The magnets of a quadcopter's outrunner motor need a ring round them that carries their flux and turns with them. Heights are from the motor's mounting face.

- Magnets: 42 poles, bonded inside the ring. They are 73.55 mm across outside, 1.7 mm thick and stand from 6 to 21 mm. Each is about 4.7 mm wide, and all together weigh 38 g.
- Bell: a 73.55 mm spigot enters the ring from above, between 21.2 and 23 mm. Above it the bell is 76 mm across and rests on the ring.
- The fixed mount below, at height 0, must not be touched.
- Torque to the bell: 3 N m at most; speed up to 3,700 rpm.
- Open to damp air.
- 800 a year.

Flux decides the material: the ring must be magnetic, so aluminium is out and mild steel S235 does it cheaply. It is turned from tube, which wastes little for so thin a ring.

The bore is 73.6 mm, a close bonding fit for magnets and spigot. The outside is 76 mm, flush with the bell, which leaves a 1.2 mm wall. Half of each magnet's width, 2.35 mm, feeds its flux into that wall, so the steel works at about twice the magnet's field. That is near its limit, and a bench test must confirm the torque.

Strength is no concern. At 3,700 rpm the magnets load the ring with about 1.4 MPa, and 3 N m is only 82 N round the bonded spigot.

The ring runs from 3 to 23 mm. It covers the magnets with 3 mm to spare below and stays 3 mm clear of the mount. Paint keeps rust off, but the bore is masked: the fit leaves only 0.025 mm a side, less than a coat of paint. Where magnets and spigot leave the bore open, a film of the adhesive covers it.

The part in OpenSCAD (millimetres):

```openscad
// Rotor ring.

$fn = 192;

BELL_D = 76;
RING_BORE = 73.6;
RING_Z0 = 3;
RING_Z1 = 23;

// A turned outline of (along, diameter) points, revolved about Z.
module turned(points) {
    rotate_extrude()
        polygon([for (p = points) [p[1] / 2, p[0]]]);
}

turned([
    [RING_Z0, RING_BORE],
    [RING_Z0, BELL_D - 0.8],
    [RING_Z0 + 0.4, BELL_D],
    [RING_Z1, BELL_D],
    [RING_Z1, RING_BORE + 0.6],
    [RING_Z1 - 0.3, RING_BORE]
]);
```
